Needed: the outer wall of a greased gear room on the side of a robot's wrist. It also holds the outer bearings of three parallel gear shafts. 1,200 a year.

Datum: the first shaft's axis, on the housing's joint face; x runs toward the tool and, seen from outside with x to the right, y runs up; in mm.

- Shafts at x = 0, 40.5 and 81, y = 0. Bearings: 26 × 8, 22 × 7 and 26 × 8. Each starts 0.5 inside the housing.
- Bearing load up to 1,000 N, across the shafts.
- Housing face: x -46 to 119, y ±46, with front corners of radius 14 and rear corners of radius 45.
- M5 threads at (-26, ±26), (40, ±36) and (100, ±35).
- 6 mm locating pins, a round one at (10, 37) and a diamond one at (70, -37), standing out 6.
- Grease is filled and drained from this side through M10 plugs. Liquid gasket seals the joint face.
- At most 15 thick, since the wrist works between shelves. No sharp outer edges.

Three bearing seats must line up with their partners in the housing, so I mill them in one setting with the two pin holes. Flat 6061-T6 bar suits that and keeps the wrist light.

The cover is 12 mm thick. The deepest seats take 8 mm, with 1 mm more of relief so that the inner rings touch nothing. That leaves 3 mm of closed wall against leaks. Each bearing stands 0.5 mm off its floor, so the cover never squeezes the shafts endways. The small middle bearing reaches 6.5 mm into the cover, and the seat's lead-in takes 0.5 mm of that; 1,000 N over 22 × 6 mm is about 8 MPa, little for this alloy.

The outline follows the housing's face. Six M5 heads sink into 6 mm counterbores, so none of them stands out to catch a bag. Two M10 plug holes lie at (19.5, -12) and (61.5, 12), between the seats, each with a spot face. The outer edge has a 2 mm chamfer.

The model, in build123d:

```python
"""Side cover."""

import math
from typing import NamedTuple
from build123d import *

PEDESTAL_H = 870
SHOULDER_X, SHOULDER_Z = 145, 540
ARM_L = 870
ELBOW_RISE, FOREARM_L = 210, 1025
FLANGE_X = 175
POSE = {"swivel": 49.5, "shoulder": -49, "elbow": -49, "roll": 0, "bend": 30, "twist": 0}
BASE = Pos(0, 0, PEDESTAL_H)
TURRET = BASE * Rot(0, 0, POSE["swivel"])
ARM = TURRET * Pos(SHOULDER_X, 0, SHOULDER_Z) * Rot(0, POSE["shoulder"], 0)
ELBOW = ARM * Pos(0, 0, ARM_L) * Rot(0, -POSE["elbow"], 0)
FOREARM = ELBOW * Pos(FOREARM_L, 0, ELBOW_RISE)
WRIST = FOREARM * Rot(0, POSE["bend"], 0)
STOCK = 3
LEAD_IN = 0.5
SLOT_PLAY = 1  # either way, along the slot that takes a clocking dowel
PITCH = {3: 0.5, 4: 0.7, 5: 0.8, 6: 1, 8: 1.25, 10: 1.5, 12: 1.75, 16: 2, 20: 2.5}
CLEARANCE = {3: 3.4, 4: 4.5, 5: 5.5, 6: 6.6, 8: 9, 10: 11, 12: 13.5, 16: 17.5, 20: 22}
HEAD = {3: 5.5, 4: 7, 5: 8.5, 6: 10, 8: 13, 10: 16, 12: 18, 16: 24, 20: 30}  # ISO 4762
WASHERS = {6: (6.4, 12, 1.6), 8: (8.4, 16, 1.6), 10: (10.5, 20, 2), 20: (21, 37, 3)}  # ISO 7089, 300 HV
HERE, FLIP = Location(), Rot(180, 0, 0)


def along(axis, x=0, y=0, z=0):
    """A place whose z points along the named axis."""
    way = [int(axis[0] + "1") * (axis[1] == name) for name in "XYZ"]
    return Plane((x, y, z), (0, 1, 0) if axis[1] == "X" else (1, 0, 0), way).location


def polar(r, angle, x=0, y=0):
    return x + r * math.cos(math.radians(angle)), y + r * math.sin(math.radians(angle))


def circle_of(d, count, start=None):
    return [polar(d / 2, (180 / count if start is None else start) + k * 360 / count) for k in range(count)]


def corners(x0, x1, y0, y1):
    return [(x0, y0), (x1, y0), (x1, y1), (x0, y1)]


def both_sides(points):
    return [*points, *[(p[0], -p[1], *p[2:]) for p in reversed(points)]]


class Holes(NamedTuple):
    """Like holes in the face at 'at'. kind: "drill", "ream" or "tap" (d and depth are then the thread's)."""
    at: Location
    points: list
    d: float
    depth: float
    kind: str = "drill"
    through: bool = False
    counterbore: tuple = ()
    tip: float = 140  # the drill's point, in degrees
    mouth: float = 0  # chamfer of a hole that is left open

    @property
    def reach(self):
        """How deep the tap or reamer goes."""
        return self.depth + (2.2 * PITCH[self.d] if self.kind == "tap" and self.through else 0)

    @property
    def drilled(self):
        """Diameter and depth of the drill that goes first."""
        if self.kind == "tap":
            return round(self.d - PITCH[self.d] + 0.01, 1), self.reach + 2 * PITCH[self.d]
        if self.kind == "ream":
            return round(self.d - (0.3 if self.d < 13 else 0.5), 1), self.depth + 0.6
        return self.d, self.depth + self.through


class Bore(NamedTuple):
    """A round cut from 'top' down to the face at 'at'. core: what is open before; a seat is finished to size and has a lead-in."""
    at: Location
    d: float
    top: float
    core: float = 0
    seat: bool = False
    lead_in: bool = True


class Facing(NamedTuple):
    """A rectangle that is milled flat, from 'top' down to the face at 'at'."""
    at: Location
    x0: float
    x1: float
    y0: float
    y1: float
    top: float = STOCK


class Slot(NamedTuple):
    """A blind slot for a dowel in the face at 'at'. It bears along y only."""
    at: Location
    d: float
    depth: float


class Bolts(NamedTuple):
    """Cap screws across the joint face at 'at'; their heads, or their washers, bear 'grip' above it."""
    at: Location
    points: list
    m: int
    grip: float
    length: int
    washer: bool = False

    @property
    def head_z(self):
        return self.grip + (WASHERS[self.m][2] if self.washer else 0)

    def on(self, place):
        return self._replace(at=place * self.at)

    def tapped(self, through=0):
        return Holes(self.at, self.points, self.m, through or math.ceil(self.length - self.head_z + 1.6 * PITCH[self.m]), "tap", bool(through))

    def clear(self, sunk=0):
        bore = (HEAD[self.m] + (1 if self.m < 8 else 2), sunk) if sunk else ()
        return Holes(self.at * Pos(0, 0, self.grip + sunk), self.points, CLEARANCE[self.m], self.grip + sunk, "drill", True, bore)


def pair(x, y, dx, dy):
    return [(x - dx / 2, y - dy / 2), (x + dx / 2, y + dy / 2)]


class Reducer(NamedTuple):
    """Two-stage cycloidal reducer with its main bearings: the carrier's face is z = 0, and the body lies above it."""
    d: float
    pilot: float
    carrier: float
    height: float
    flange: tuple
    case_holes: list
    case_m: int
    carrier_holes: list
    carrier_m: int
    input_d: float
    ratio: float
    rated: int
    kg: float
    lid: float = 0  # room for the end plate of a case that is the output
    ways: list = []  # grease passages through the carrier

    def case_bolts(self, length):
        return Bolts(Pos(0, 0, self.flange[1]) * FLIP, self.case_holes, self.case_m, self.flange[1] - self.flange[0], length)

    def carrier_bolts(self, grip, length, washer=False):
        return Bolts(FLIP, self.carrier_holes, self.carrier_m, grip, length, washer)


TWIST_GEAR = Reducer(133, 113, 90, 56, (20, 38), circle_of(123, 16), 5, circle_of(78, 12), 6, 22, 41, 245, 3.8, ways=circle_of(48, 2))
BEARINGS = {"6820": (100, 125, 13), "6817": (85, 110, 13), "6812": (60, 78, 10), "6011": (55, 90, 18), "6808": (40, 52, 7), "6007": (35, 62, 14), "6906": (30, 47, 9), "6806": (30, 42, 7),
            "6903": (17, 30, 7), "6002": (15, 32, 9), "6902": (15, 28, 7), "6802": (15, 24, 5), "6000": (10, 26, 8), "6900": (10, 22, 6), "608": (8, 22, 7)}
DECK_Z = (135, 160)
SWIVEL_AT = along("+Z", z=DECK_Z[1])
SHOULDER_MOTOR_Y = 30
TOWER_TOP = 474
TOWER_ANGLE = 122
SWIVEL_MODULE = 2.5
SWIVEL_TEETH = (26, 86)
TOWER = polar(SWIVEL_MODULE * sum(SWIVEL_TEETH) / 2, TOWER_ANGLE)
SWIVEL_MOTOR_AT = along("-Z", *TOWER, TOWER_TOP) * Rot(0, 0, 180)
SHOULDER_MOTOR_AT = along("-Y", SHOULDER_X, SHOULDER_MOTOR_Y, SHOULDER_Z) * Rot(0, 0, -90)
ELBOW_MOTOR_Y = 2
MOTOR_PLATE_X = (72, 90)
ELBOW_MOTOR_AT = along("-Y", y=ELBOW_MOTOR_Y) * Rot(0, 0, 180)
CASE_AT = along("+X", z=ELBOW_RISE)
ROLL_X = 205
ROLL_AT = along("+X", ROLL_X, 0, ELBOW_RISE)
MOTOR_PLATE_AT = along("+X", MOTOR_PLATE_X[0], 0, ELBOW_RISE)
SPUR_MODULE = 2


class Stage(NamedTuple):
    """A wrist motor's spur stage: teeth, where the motor stands round the forearm's axis, and the gears' rear face."""
    pinion: int
    wheel: int
    angle: float
    x: float

    @property
    def centre(self):
        return polar(SPUR_MODULE * (self.pinion + self.wheel) / 2, self.angle)


STAGES = {"roll": Stage(38, 68, 49, 144), "bend": Stage(26, 60, -37, 119), "twist": Stage(26, 38, 180, 94)}
PLUG_SIDE = {"roll": 90, "bend": 0, "twist": 90}
WRIST_MOTORS_AT = {axis: MOTOR_PLATE_AT * Pos(*stage.centre) * Rot(0, 0, PLUG_SIDE[axis]) for axis, stage in STAGES.items()}
CHEEK_R = 46
SIDE_COVER_T = 12
TOOL_FLANGE_T = 15
BEVEL_MODULE, BEND_BEVEL, MITRE = 2, (28, 9), (18, 7)  # teeth, face width
SIDE_MODULE = 1.5
SIDE_TEETH = 27
IDLER_X = SIDE_MODULE * SIDE_TEETH
CROSS_X = 2 * IDLER_X
WRIST_FRONT = FLANGE_X - TOOL_FLANGE_T - TWIST_GEAR.flange[1]
CHEEK = both_sides([(WRIST_FRONT - 3, CHEEK_R, 14), (-CHEEK_R, CHEEK_R, CHEEK_R - 1)])
SIDE_COVER_BOLTS = Bolts(HERE, both_sides([(-26, 26), (40, 36), (100, 35)]), 5, 6, 16)
SIDE_COVER_DOWELS = [(10, 37), (70, -37)]


def rounded(points, r=0):
    """A polygon with round corners; a third number is that corner's own radius."""
    with BuildSketch() as sketch:
        area = sum(a[0] * b[1] - a[1] * b[0] for a, b in zip(points, [*points[1:], points[0]]))
        Polygon(*[p[:2] for p in (points if area > 0 else points[::-1])], align=None)
        for x, y, radius in [(*p, r)[:3] for p in points]:
            if radius:
                fillet(sketch.vertices().sort_by_distance((x, y, 0))[0], radius)
    return sketch.sketch


def pad(points, z0, z1, at=HERE, r=0, taper=0, edge=0, mode=Mode.ADD):
    """An outline extruded from z0 to z1, with draft, and a radius on its far edge."""
    way = Plane(at).z_dir * math.copysign(1, z1 - z0)
    face = (at * Pos(0, 0, z0) * rounded(points, r)).face()
    with BuildPart(mode=Mode.PRIVATE) as solid:
        extrude(face if z1 > z0 else -face, abs(z1 - z0), taper=taper)
        if edge:
            fillet(solid.faces().sort_by(Axis((0, 0, 0), way))[-1].edges(), edge)
    add(solid.part, mode=mode)


def turned(profile, at=HERE, r=0, mode=Mode.ADD):
    """A (radius, z) outline revolved about the z of 'at'."""
    revolve(at * Plane.XZ.location * rounded(profile, r), Axis(at), mode=mode)


def cut_outline(cut):
    """The (radius, z) outline of a bore or hole."""
    r = cut.d / 2
    if isinstance(cut, Bore):
        mouth = [(r, cut.top - LEAD_IN), (r + LEAD_IN, cut.top)] if cut.seat and cut.lead_in else [(r, cut.top)]
        return [(0, 0), (r, 0), *mouth, (0, cut.top)]
    drill, deep = cut.drilled
    line = [(0, -deep - drill / 2 / math.tan(math.radians(cut.tip / 2))), (drill / 2, -deep)]
    line += {"tap": [(drill / 2, -cut.reach), (r, -cut.reach)], "ream": [(r, -deep)]}.get(cut.kind, [])
    if cut.counterbore:
        line += [(r, -cut.counterbore[1]), (cut.counterbore[0] / 2, -cut.counterbore[1])]
    if cut.mouth:
        line += [(line[-1][0], -cut.mouth), (line[-1][0] + cut.mouth, 0)]
    return [*line, (line[-1][0], 1.5), (0, 1.5)]


def machine(*cuts):
    """Takes facings, bores, slots and holes out of the piece."""
    cutters = []
    for cut in cuts:
        with BuildPart(mode=Mode.PRIVATE) as cutter:
            if isinstance(cut, Facing):
                pad(corners(*cut[1:5]), 0, cut.top + 0.5)
            elif isinstance(cut, Slot):
                with BuildSketch(Plane.XY.offset(-cut.depth)):
                    SlotCenterToCenter(2 * SLOT_PLAY, cut.d)
                extrude(amount=cut.depth + 1)
            else:
                turned(cut_outline(cut))
        cutters += [cut.at * Pos(*p) * cutter.part for p in (cut.points if isinstance(cut, Holes) else [(0, 0)])]
    add(cutters, mode=Mode.SUBTRACT)


def grease_port(at, wall):
    """A spot-faced M10 hole into a grease room."""
    return Holes(at * Pos(0, 0, 1), [(0, 0)], 10, wall, "tap", True, (18, 1))


def blind_seat(size, at):
    """A bearing's seat in the face at 'at', with a floor that clears the inner ring."""
    _, outside, width = BEARINGS[size]
    return [Bore(at * Pos(0, 0, -width), outside, width, 0, True), Bore(at * Pos(0, 0, -width - 1), outside - 4, 1)]


SIDE_COVER_EDGE, SIDE_COVER_PLUGS = 2, [Pos(*p, SIDE_COVER_T - 1) for p in pair(IDLER_X, 0, 42, 24)]
SIDE_COVER_CUTS = [
    *[cut for x, size in ((0, "6000"), (IDLER_X, "608"), (CROSS_X, "6000")) for cut in blind_seat(size, Pos(x, 0) * FLIP)],
    Holes(FLIP, [(x, -y) for x, y in SIDE_COVER_DOWELS], 6.03, 7, "ream"),
    SIDE_COVER_BOLTS.clear(SIDE_COVER_T - SIDE_COVER_BOLTS.grip),
    *[grease_port(at, SIDE_COVER_T) for at in SIDE_COVER_PLUGS],
]


def way(at, x=0, y=0, z=1):
    return [round(v, 6) for v in ((at * Pos(x, y, z)).position - at.position).normalized()]


MESH = {}  # turns of each shaft for one turn of the shaft that it meshes with


def meshed(name, place, teeth, mate, mate_teeth, contact):
    """Turns a gear about its axis until a gap meets its mate's tooth at the pitch point."""
    local = [(at.inverse() * contact).position for at in (place, mate)]
    angles = [math.degrees(math.atan2(p.Y, p.X)) for p in local]
    tangents = [Vector(way(at, -p.Y, p.X, 0)) for at, p in zip((place, mate), local)]
    sense = round(tangents[0].dot(tangents[1]))
    MESH[name] = sense * mate_teeth / teeth
    return place * Rot(0, 0, angles[0] + (180 - sense * angles[1] * mate_teeth) / teeth)


SHAFTS = {"swivel input": TURRET * SWIVEL_AT, "shoulder rotor": TURRET * SHOULDER_MOTOR_AT, "elbow rotor": ELBOW * ELBOW_MOTOR_AT,
          "roll input": ELBOW * ROLL_AT, "bend input": FOREARM * along("-Y"), "twist input": WRIST * along("+X", CROSS_X)}
MITRE_R, BEND_BEVEL_R = BEVEL_MODULE * MITRE[0] / 2, BEVEL_MODULE * BEND_BEVEL[0] / 2
for shaft, place, count, mate, mate_count, contact in [
    ("swivel rotor", TURRET * SWIVEL_MOTOR_AT, SWIVEL_TEETH[0], "swivel input", SWIVEL_TEETH[1], TURRET * Pos(*polar(SWIVEL_MODULE * SWIVEL_TEETH[1] / 2, TOWER_ANGLE))),
    ("bend tube", FOREARM * along("-X"), BEND_BEVEL[0], "bend input", BEND_BEVEL[0], FOREARM * Pos(-BEND_BEVEL_R, -BEND_BEVEL_R)),
    ("front cross shaft", WRIST * along("+Y", CROSS_X), MITRE[0], "twist input", MITRE[0], WRIST * Pos(CROSS_X + MITRE_R, MITRE_R)),
    ("idler", WRIST * along("+Y", IDLER_X), SIDE_TEETH, "front cross shaft", SIDE_TEETH, WRIST * Pos(1.5 * IDLER_X, 0)),
    ("rear cross shaft", WRIST * along("+Y"), SIDE_TEETH, "idler", SIDE_TEETH, WRIST * Pos(IDLER_X / 2, 0)),
    ("twist shaft", FOREARM * along("-X"), MITRE[0], "rear cross shaft", MITRE[0], FOREARM * Pos(-MITRE_R, MITRE_R)),
    *[(f"{axis} rotor", ELBOW * WRIST_MOTORS_AT[axis], stage.pinion, mate, stage.wheel, ELBOW * CASE_AT * Pos(*polar(SPUR_MODULE * stage.wheel / 2, stage.angle)))
      for (axis, stage), mate in zip(STAGES.items(), ("roll input", "bend tube", "twist shaft"))],
]:
    SHAFTS[shaft] = meshed(shaft, place, count, SHAFTS[mate], mate_count, contact)

with BuildPart() as part:
    pad(CHEEK, 0, SIDE_COVER_T)
    chamfer(part.faces().sort_by(Axis.Z)[-1].edges(), SIDE_COVER_EDGE)
    machine(*SIDE_COVER_CUTS)

result = part.part
```
